A coil has to be wound apart from its steel core and then slid onto a core leg. Please design what carries it.

Datum: the leg's axis, on the floor of the space. The leg is 15 x 22 mm and comes down to 2 mm above the floor. There it meets the leg of a removable lower core, which rises through a floor opening 17.6 mm wide and may arrive off centre. Height from floor to the rib above is 25.4 mm. The walls leave 36 mm front to back, and at least 13 mm each side of the axis along the unit.

The coil has 15 turns of four 0.8 mm enamelled wires, wound under tension, then varnished. It builds up 2.7 mm at the sides and 3.6 mm front and back, plus 0.3 mm of tape. Both ends leave upwards in 3 mm sleeves, 5 mm apart. The part must resist flame and insulate. We use 40,000 a year.

Winding tension squeezes the barrel, so I choose glass-filled, flame-retardant PBT for stiffness. The mould parts across the flanges, with a side core for the bore.

The bore has 0.7 mm of play round the leg at the foot and narrows by 0.6° a side towards the top. Its mouth is chamfered out to 17.6 mm, the same as the floor opening, so a lower leg that arrives off centre is led in.

The barrel is 18.8 x 25.8 mm, which leaves walls of about 1.2 mm at the foot. Its corners are rounded to 1.5 mm for the wire. The flanges are 1.3 mm thick and 25.5 x 35.6 mm, enough to cover coil and tape. At 25 mm high, the bobbin keeps 0.4 mm of play in its space.

The top flange has a 10 mm slot for the two sleeves, front and rear, so the bobbin fits either way round.

The model, in CadQuery:

```python
"""Bobbin."""

import math

import cadquery as cq

DRAFT = 0.6
CORE_BUILD = 15
CORE_STRIP = 22
CHAMFER = 0.6
BARREL_W, BARREL_L, BARREL_R, BOBBIN_H, BORE_PLAY = 18.8, 25.8, 1.5, 25, 0.7
FLANGE_W, FLANGE_L, FLANGE_T, FLANGE_R = 25.5, 35.6, 1.3, 2
LEAD_SLOT = 10


def drafted_block(width, length, radius, z0, z1):
    """An upright block, widest at mid-length, with its end corners rounded."""
    y = length / 2
    x = width / 2 - y * math.tan(math.radians(DRAFT))
    return (
        cq.Workplane("XY", origin=(0, 0, z0))
        .polyline([(width / 2, 0), (x, y), (-x, y), (-width / 2, 0), (-x, -y), (x, -y)])
        .close()
        .extrude(z1 - z0)
        .edges("|Z and (<Y or >Y)")
        .fillet(radius)
    )


def bobbin_flange():
    """The lower flange, thickest at mid-length."""
    y = FLANGE_L / 2
    z = y * math.tan(math.radians(DRAFT))
    return (
        cq.Workplane("YZ")
        .polyline([(-y, z), (0, 0), (y, z), (y, FLANGE_T - z), (0, FLANGE_T), (-y, FLANGE_T - z)])
        .close()
        .extrude(FLANGE_W, both=True)
        .intersect(drafted_block(FLANGE_W, FLANGE_L, FLANGE_R, -FLANGE_T, 2 * FLANGE_T))
    )


def bobbin_bore():
    """Wider and chamfered at the foot, where it leads the lower core in."""
    bore = (
        cq.Workplane("XY")
        .rect(CORE_BUILD + 2 * BORE_PLAY, CORE_STRIP + 2 * BORE_PLAY)
        .extrude(BOBBIN_H + 1, taper=DRAFT)
    )
    play = BORE_PLAY + CHAMFER
    foot = (
        cq.Workplane("XY")
        .rect(CORE_BUILD + 2 * play, CORE_STRIP + 2 * play)
        .extrude(FLANGE_T, taper=35)
    )
    return bore.union(foot)


flange = bobbin_flange()
bobbin = (
    drafted_block(BARREL_W, BARREL_L, BARREL_R, FLANGE_T / 2, BOBBIN_H - FLANGE_T / 2)
    .union(flange)
    .union(flange.translate((0, 0, BOBBIN_H - FLANGE_T)))
)

# Slot for the coil's ends
slot_y = (FLANGE_L + BARREL_L / 2) / 2
lead_slots = (
    cq.Workplane("XY", origin=(0, 0, BOBBIN_H))
    .pushPoints([(0, -slot_y), (0, slot_y)])
    .rect(LEAD_SLOT, FLANGE_L - BARREL_L / 2)
    .extrude(-FLANGE_T)
)

result = bobbin.cut(lead_slots).cut(bobbin_bore())
```
